- Swings the three contact arms of a 415 V breaker together and insulates them from each other.
- Datum: its axis, at the centre pole; x toward the contacts, z to the front, contacts just touching; mm.
- Arms: y 0 and ±25, 3 thick, lower edge z -1; tails back to x -7, underside z 1.5. Pivot pins 3 x 12 at (11.5, 3).
- Springs: 5 outside, 10 long, under the tails at x 0.
- Two drive links straddle the centre arm on its pin, 6.7 over both.
- Bearings: 8.2 seats in the base's walls, |y| 9.5 to 18.4.
- Swing: 23° to touch, 5° further. A fault may turn an arm 19° on its pin.
- A bumper stops the centre arm at x 26.5.
- Room: 13.2 wide per pole, 12 toward the back; ahead 16.1 at the outer poles, 24.5 at the centre.
- Contact force: 11 N a pole at x 34.
- 100,000 a year.

One piece must turn three live arms in step and keep 415 V apart. I compression mould it in BMC, which insulates, stays stiff when warm and forms shaft and arm holders together.

The shaft is 8 mm thick. Each side carries one outer pole, 11 N x 34 mm = 374 N mm, so its shear stress is 16 x 374 / (π x 8³) = 3.7 MPa. Collars of 13 mm cover the bearings' ends at the outer poles.

The holders are 12 mm wide with slots of 3.4 mm for the arms; the centre slot widens to 7.1 mm for the links. Ledges at z -1 carry the arms when open. Behind the pins the slots are deeper, so that a fault can throw an arm open.

The centre holder reaches to x 23, backing its arm 3.5 mm short of the bumper's line. The outer ones end at x 15.5, as their bays allow no more. The corners of their short ledges take the blow of opening and belong in the endurance test.

The model, in build123d:

```python
"""Crossbar."""

from build123d import *

WIDTH = 75
DRAFT = 0.5
PIN_PLAY = 0.1
PITCH = 25
THROAT = 13.2
POLES, SIDES = (-PITCH, 0, PITCH), (-1, 1)
BAR_BAY_IN = PITCH - THROAT / 2
BAR_D = 8
ARM_PIN = Vector(11.5, 3)
HOLDER_X, HOLDER_Z, HOLDER_W, COLLAR_D = (-4.5, 23), (-10, 8.5), 12, 13
CENTRE_FRONT = [(HOLDER_X[1] + 1, z, 0) for z in (-4, 0)]  # the centre holder backs its arm close to the bumper
OUTER_FRONT = [(13.3, -7.5, 1), (15.4, -3, 1), (15.5, 0, 0)]  # the outer holders swing inside the crossbar's bay
ARM_T = 3
ARM_Z = (-1, 7)
CUP_Z = -8.5
STEEL = 1.2
HARD_T = 1.5
PIN_D = 3
CONTACT_COIL = (5, 0.7)
UPPER_Y = HARD_T / 2 + PIN_PLAY + STEEL / 2
LOWER_Y = UPPER_Y + PIN_PLAY + STEEL


def mirrored(half):
    """Corners (x, y, radius) of one half, closed by their image in the x axis."""
    return half + [(x, -y, r) for x, y, r in reversed(half)]


def oblong(xs, width, radius):
    return mirrored([(xs[0], -width / 2, radius), (xs[1], -width / 2, radius)])


CUT, KEEP = Mode.SUBTRACT, Mode.INTERSECT


def rounded(corners):
    with BuildSketch() as sketch:
        Polygon(*[c[:2] for c in corners], align=None)
        for x, y, radius in corners:
            if radius:
                fillet(sketch.vertices().sort_by_distance((x, y))[0], radius)
    return sketch.sketch


def plate(plane, corners, thickness, holes=(), mode=Mode.ADD):
    """Extrudes an outline with its holes (place, diameter) to both sides of a plane."""
    with BuildSketch(plane) as sketch:
        add(rounded(corners))
        for place, diameter in holes:
            with Locations(place):
                Circle(diameter / 2, mode=CUT)
    extrude(sketch.sketch, amount=thickness / 2, both=True, mode=mode)


def tapered(face, places, zs, mode=Mode.ADD, taper=DRAFT, end=0):
    """Extrudes a face at each place; it narrows by the draft from the first height to the second, where it may be rounded."""
    with BuildPart() as prism:
        extrude(face, amount=zs[1] - zs[0])
        if taper:
            draft(prism.faces().filter_by(Plane.XY, reverse=True), Plane.XY if zs[1] > zs[0] else Plane.YX, taper)
        if end:
            fillet(prism.edges().group_by(Axis.Z)[-1 if zs[1] > zs[0] else 0], end)
    with Locations(*[(x, y, zs[0]) for x, y in places]):
        add(prism.part, mode=mode)


def blocks(xs, row, zs, mode=Mode.ADD, radius=0, end=0):
    """Ribs or pockets in a row (places across, width)."""
    tapered(rounded(oblong(sorted(xs), row[1], radius)), [(0, y) for y in row[0]], zs, mode, end=end)


def posts(places, diameter, zs, mode=Mode.ADD, taper=DRAFT):
    """Bosses or holes."""
    with BuildSketch() as disc:
        Circle(diameter / 2)
    tapered(disc.sketch, places, zs, mode, taper)


def poles(width):
    return POLES, width


def centre(width):
    return [0], width


def holder_blank(front):
    with BuildPart() as holder:
        for z in HOLDER_Z:
            blocks(HOLDER_X, centre(HOLDER_W), (0, z))
        plate(Plane.XZ, [(-6, HOLDER_Z[0], 0), (4.5, HOLDER_Z[0], 2), *front, (14.7, HOLDER_Z[1], 2), (9, HOLDER_Z[1], 2), (-6, 4, 0)], WIDTH, mode=KEEP)
    return holder.part


def holder_blanks():
    with BuildPart() as holders:
        add(holder_blank(CENTRE_FRONT))
        with Locations(*[(0, j * PITCH) for j in SIDES]):
            add(holder_blank(OUTER_FRONT))
    return holders.part


with BuildPart() as bar:
    add(holder_blanks())
    with BuildSketch():  # the shaft, with collars that cover its seats
        collar = [(r, BAR_BAY_IN + y) for r, y in ((BAR_D / 2, 0.4), (COLLAR_D / 2, 0.5), (COLLAR_D / 2, 2.3), (0, 2.6))]
        Polygon(*collar, *[(x, -y) for x, y in reversed(collar)], align=None)
    revolve(axis=Axis.Y)
    top = HOLDER_Z[1] + 1
    for end, floor in ((HOLDER_X[1] + 1, ARM_Z[0]), (ARM_PIN.X + 1.5, -3), (0, -4.2)):  # the first floor stops the arm at rest, the last when thrown open
        blocks((HOLDER_X[0] - 3, end), poles(ARM_T + 0.4), (top, floor), CUT)
    blocks((3.5, HOLDER_X[1] + 1), centre(2 * LOWER_Y + STEEL + 0.4), (top, ARM_Z[0]), CUT)  # room for the lower links
    posts([(0, y) for y in POLES], CONTACT_COIL[0] + 0.6, (top, CUP_Z), CUT)
    with Locations((ARM_PIN.X, 0, ARM_PIN.Y)):
        Cylinder((PIN_D + PIN_PLAY) / 2, WIDTH, rotation=(90, 0, 0), mode=CUT)

result = bar.part
```
